- Closes the front of a 50 mm air cylinder, guides and seals its 20 mm rod, and stops the piston.
- Datum: the face against the snap ring. Depths run into the barrel.
- Barrel: 52 mm seat, 30° cone from 2.3 deep, then 50 mm bore. Air enters through its wall at 7.5 to 10.5 deep and must reach the piston at rest.
- The mounting plate lies 5.2 ahead of the datum. The collar may move 0.2 toward it and must not touch.
- Bushing 23.06 x 8, pressed in from the front, its front end 3.7 ahead of the datum.
- U-cup for a 28 mm groove, 4 long, heel at 5.5 deep, fitted from behind.
- O-ring 47 x 1.5 seals to the bore.
- The piston's flat flange lands at 11.7 deep: 2.9 kN at proof pressure, blows of 10 kN.
- 20,000 a year, shared with other strokes.

Dish, hub and cored groove would be slow to cut from bar. At this volume a die pays, so the collar is cast in A380 and its fits and stop are turned. Cast walls lean 3° or more.

- The 33 mm hub rises 4.7, which leaves 0.5 under the plate, or 0.3 when the collar lifts.
- Rim and spigot are 51.9 and 49.9. The cone between them locates the collar.
- The O-ring groove, 1.2 deep from the bore, squeezes the cord by 20 % and ends at 7 deep, ahead of the air hole.
- A 44 mm boss leaves a passage for air round it. Its end is the stop, from 38.6 to 43.4 across. Less two air notches that is about 290 mm², or 34 MPa at 10 kN.
- The face inside 36 is 0.4 lower, so the blow misses the thin lip behind the U-cup. That lip opens to 22, so the seal can be folded in.

The part in build123d (millimetres):

```python
"""Collar. Closes the front of the bore, and carries the bushing, the rod seal and the tube gasket."""

from math import radians, tan
from build123d import *

BORE = 50
LEAD_IN = 30  # every ramp that a seal passes, degrees to the axis
EDGE = 0.3  # broken edges
TOOL_R = 0.4  # turned inside corners
SEAT_D = 52
SEAT_DEPTH = 7.5
RING_AT = 3
RING_GROOVE_W = 2.2
CONE_L = (SEAT_D - BORE) / 2 / tan(radians(LEAD_IN))
COLLAR_AT = RING_AT + RING_GROOVE_W  # seated on its cone it leaves the whole groove free; air then lifts it against the ring
COLLAR_L = 11.7
COLLAR_PLAY = 0.1
CONE_AT = SEAT_DEPTH - COLLAR_AT + COLLAR_PLAY / 2 / tan(radians(LEAD_IN))
HUB_D, HUB_H, HUB_R = 33, 4.7, 1.5  # it stays under the mounting face when the collar lifts
DISH_D, DISH_DEPTH = 43, 2.5
CAST_R, CAST_DRAFT, CAST_STOCK = 0.8, 3, 0.4
SPIGOT_L = 8
BOSS_D = 44  # a ring that is the piston's front stop, close under the snap ring; air passes round it
WEB, CORING_ID, CORING_OD = 3.5, 33, 38  # the groove that is cored between hub and boss
BOSS_RELIEF_D, BOSS_RELIEF = 36, 0.4  # keeps the blow off the lip behind the rod seal
NOTCH_W, NOTCH_DEPTH, NOTCH_DRAFT = 4, 0.8, 15  # two notches let air across the stop face
ROD_HOLE = 20.6  # behind the bushing
SEAL_LIP_D = 22  # the rod seal is folded in through this
SEAL_AT, SEAL_GROOVE_D, SEAL_GROOVE_W = 5.5, 28, 4.5
GASKET_AT = 5
ORING_DEPTH, ORING_W = 1.2, 2
BUSH_D = 23
BUSH_L = 8
BUSH_SUNK = 1  # under the hub's face
DOWN = (Align.CENTER, Align.CENTER, Align.MAX)
UP = (Align.CENTER, Align.CENTER, Align.MIN)


def corners(sketch, *points):
    """The vertices of a half section at these (radius, height) points."""
    return [sketch.vertices().sort_by_distance((r, z, 0))[0] for r, z in points]


def rims(part, d, *heights):
    """The round edges of diameter d at these heights."""
    circles = part.edges().filter_by(GeomType.CIRCLE)
    return [e for e in circles if abs(2 * e.radius - d) < 1e-4 and any(abs(e.arc_center.Z - z) < 1e-4 for z in heights)]


def collar_casting():
    """The collar's outside as cast, with stock and draft where it is turned; origin on the rim's finished front face."""
    lean = tan(radians(CAST_DRAFT))
    rim, spigot, boss = (d / 2 + CAST_STOCK for d in (SEAT_D - COLLAR_PLAY, BORE - COLLAR_PLAY, BOSS_D))
    back, end = -SPIGOT_L - CAST_STOCK, -COLLAR_L - CAST_STOCK
    cone_foot = -CONE_AT - CONE_L
    boss_foot = (boss + (back - end) * lean, back)
    web = -DISH_DEPTH - WEB
    coring = [(CORING_ID / 2, web), (CORING_OD / 2, web)]
    flare = (web - end) * lean
    dish = [(DISH_D / 2, CAST_STOCK), (DISH_D / 2 - (DISH_DEPTH + CAST_STOCK) * lean, -DISH_DEPTH),
            (HUB_D / 2 + (HUB_H + DISH_DEPTH) * lean, -DISH_DEPTH)]
    with BuildPart() as casting:
        with BuildSketch(Plane.XZ) as half:
            Polygon((0, HUB_H), (0, end), (CORING_ID / 2 - flare, end), *coring, (CORING_OD / 2 + flare, end),
                    (boss, end), boss_foot, (spigot, back), (spigot + (cone_foot - back) * lean, cone_foot),
                    (rim, -CONE_AT), (rim + (CONE_AT + CAST_STOCK) * lean, CAST_STOCK), *dish, (HUB_D / 2, HUB_H), align=None)
            fillet(corners(half, (HUB_D / 2, HUB_H)), HUB_R)
            fillet(corners(half, *dish, *coring, boss_foot), CAST_R)
        revolve(axis=Axis.Z)

        # air notches across the stop face
        with BuildSketch(Plane.XY.offset(end)):
            with PolarLocations(BOSS_RELIEF_D / 2, 2):
                Rectangle((BORE - BOSS_RELIEF_D) / 2, NOTCH_W, align=(Align.MIN, Align.CENTER))
        extrude(amount=CAST_STOCK + NOTCH_DEPTH, taper=NOTCH_DRAFT, mode=Mode.SUBTRACT)
    return casting.part


rim, spigot, faced = (SEAT_D - COLLAR_PLAY) / 2, (BORE - COLLAR_PLAY) / 2, DISH_D / 2 - 1
casting = collar_casting()
with BuildPart() as collar:
    add(casting)

    # turned outside: the ring's seat, rim, cone, spigot and boss
    with BuildSketch(Plane.XZ) as turned:
        Polygon((0, 2 * HUB_H), (0, -COLLAR_L), (BOSS_D / 2, -COLLAR_L), (BOSS_D / 2, -SPIGOT_L), (spigot, -SPIGOT_L),
                (spigot, -CONE_AT - CONE_L), (rim, -CONE_AT), (rim, 0), (faced, 0), (faced, 2 * HUB_H), align=None)
        fillet(corners(turned, (BOSS_D / 2, -SPIGOT_L)), TOOL_R)
        chamfer(corners(turned, (BOSS_D / 2, -COLLAR_L), (spigot, -SPIGOT_L)), EDGE)
    revolve(axis=Axis.Z, mode=Mode.INTERSECT)
    with Locations((0, 0, -COLLAR_L)):
        Cylinder(BOSS_RELIEF_D / 2, BOSS_RELIEF, align=UP, mode=Mode.SUBTRACT)

    # bushing's seat, rod seal's groove and tube gasket's groove
    with Locations((0, 0, HUB_H)):
        CounterBoreHole(ROD_HOLE / 2, BUSH_D / 2, BUSH_SUNK + BUSH_L)
    with Locations((0, 0, -SEAL_AT)):
        Cylinder(SEAL_GROOVE_D / 2, SEAL_GROOVE_W, align=DOWN, mode=Mode.SUBTRACT)
        Cylinder(SEAL_LIP_D / 2, COLLAR_L, align=DOWN, mode=Mode.SUBTRACT)
    with BuildSketch(Plane.XY.offset(-GASKET_AT)):
        Circle(SEAT_D / 2)
        Circle(BORE / 2 - ORING_DEPTH, mode=Mode.SUBTRACT)
    extrude(amount=-ORING_W, mode=Mode.SUBTRACT)
    chamfer(rims(collar, BUSH_D, HUB_H) + rims(collar, SEAL_LIP_D, BOSS_RELIEF - COLLAR_L), EDGE)

result = collar.part
```
